The forearm of a robot is a drawn aluminium tube, and this part connects it to the cast elbow. Measure along the forearm from the middle of the elbow's sealing band; plus is toward the tube.

Elbow side: a 78 mm bore from +5 to −16 mm. Twelve radial M3 screws enter at −1.25 mm, and a 3 mm pin protrudes 1.75 mm inward at −1.5 mm to set the angle. The band is 90 mm across and ends at +5.25 mm, where it needs a shoulder.

Tube side: the tube starts at +31 mm. It is 75 mm outside, bored to 70.8 mm for its first 25 mm, and will be bonded. A 3 mm dowel, 6 long, goes in flush with its outside at +43 mm, 90° anticlockwise from the pin, seen from the tube.

Wires run through the middle. Up to 205 N m of bending passes when a brake slips. We make 3,000 a year, for indoor use.

Every main surface is round about one axis, so the part is turned from 6061-T6 hollow bar, then drilled and tapped, and its keyway milled.

Its spigot fills the 78 mm bore with 0.02 mm play a side. The inside there is 64 mm, which leaves a 7 mm wall for the M3 threads. If the screws alone took the bending, the worst would carry 2 × 205 / (12 × 0.039) = 0.88 kN. A keyway 3.1 mm wide, open at the nose, slides over the elbow's pin.

A 90 mm collar forms the band's shoulder. From it a cone falls to the tube's 75 mm and runs out with a 12 mm blend before the seam.

The lap for the tube is 24 mm long and 70.7 mm across, for a 0.05 mm glue line. Bending shears the bond by 205,000 / (π × 35.4² × 24) = 2.2 MPa. The dowel backs it up and fixes the angle. The bore under the lap is 62 mm, so that tube and lap are 6.5 mm thick together and the dowel's end lies 0.5 mm below the surface. With a 65 mm bore they would be 5 mm thick, and the end would stand 1 mm into the bore and could chafe the wires. The dowel's hole goes right through, and its inner edge is deburred for the wires' sake.

CAD program (CadQuery, mm):

```python
"""Forearm root."""

import cadquery as cq

LEAD = 0.5  # lead-in chamfers
SLIP, BOND, PRESS = 0.02, 0.05, 0.015  # a side: play of a pilot, glue line, interference
PORT_R, PORT_BORE_R, PORT_INNER_R = 45, 39, 32
PORT_BAND, PORT_DEPTH = 10.5, 16
PORT_SCREW, PORT_SCREWS, PORT_LEVEL = 3, 12, -1.25
PORT_PIN_AT = -1.5
KEYWAY = (3.1, 2.5)
FORE_R = 37.5
FORE_WALL = 2.5
FORE_COLLAR = 9
FORE_FLARE = 31
FLARE_BLEND = 12
FLARE_RUNOUT = 5
COLLAR_BLEND = 2
TUBE_LAP, LAP_SKIM = 24, 0.4  # bonded length, and what is bored out of the drawn tube there
FORE_PIN = (3, 6, 90)
PIN_COVER = 0.5  # how far the dowel's end stays below the bore's surface, clear of the wires


def outward(diameter, start, length, z, angle):
    """A cylinder that points outward from radius start, at an angle about z."""
    return (
        cq.Workplane("YZ", origin=(start, 0, z))
        .circle(diameter / 2)
        .extrude(length)
        .rotate((0, 0, 0), (0, 0, 1), angle)
    )


spigot_r = PORT_BORE_R - SLIP
lap_r = FORE_R - FORE_WALL + LAP_SKIM - BOND
bore_r = FORE_R - FORE_PIN[1] - PIN_COVER
tip = FORE_FLARE + TUBE_LAP
runout = FORE_FLARE - FLARE_RUNOUT

profile = [
    # The nose of the spigot that points down into the screwed port
    (PORT_INNER_R, -PORT_DEPTH),
    (spigot_r - LEAD, -PORT_DEPTH),
    (spigot_r, -PORT_DEPTH + LEAD),
    (spigot_r, PORT_BAND / 2),
    (PORT_R, PORT_BAND / 2),
    # The cone from the collar in to the tube
    (PORT_R, FORE_COLLAR),
    (FORE_R, runout),
    (FORE_R, FORE_FLARE),
    # The spigot that the tube is bonded on
    (lap_r, FORE_FLARE),
    (lap_r, tip - LEAD),
    (lap_r - LEAD, tip),
    # The bore
    (bore_r, tip),
    (bore_r, FORE_FLARE - 2),
    (PORT_INNER_R, FORE_FLARE - 7),
]

result = (
    cq.Workplane("XZ")
    .polyline(profile)
    .close()
    .revolve(360, (0, 0), (0, 1))
    .edges(cq.selectors.NearestToPointSelector((0, 0, runout)))
    .fillet(FLARE_BLEND)
    .edges(cq.selectors.NearestToPointSelector((0, 0, FORE_COLLAR)))
    .fillet(COLLAR_BLEND)
)

# The port's screws
for k in range(PORT_SCREWS):
    angle = (k + 0.5) * 360 / PORT_SCREWS
    result = result.cut(outward(PORT_SCREW, PORT_INNER_R - 1, 10, PORT_LEVEL, angle))

# Keyway, open to the spigot's nose, on +x
width, depth = KEYWAY
keyway = (
    cq.Workplane("YZ", origin=(PORT_BORE_R - depth, 0, PORT_PIN_AT + LEAD - PORT_DEPTH / 2))
    .slot2D(PORT_DEPTH + width, width, 90)
    .extrude(depth)
)
result = result.cut(keyway)

# The dowel's press seat right through the wall, from outside
pin_d, pin_length, pin_angle = FORE_PIN
pin_hole = outward(
    pin_d - 2 * PRESS,
    bore_r - 0.5,
    pin_length + PIN_COVER + 1,
    FORE_FLARE + TUBE_LAP / 2,
    pin_angle,
)
result = result.cut(pin_hole)
```
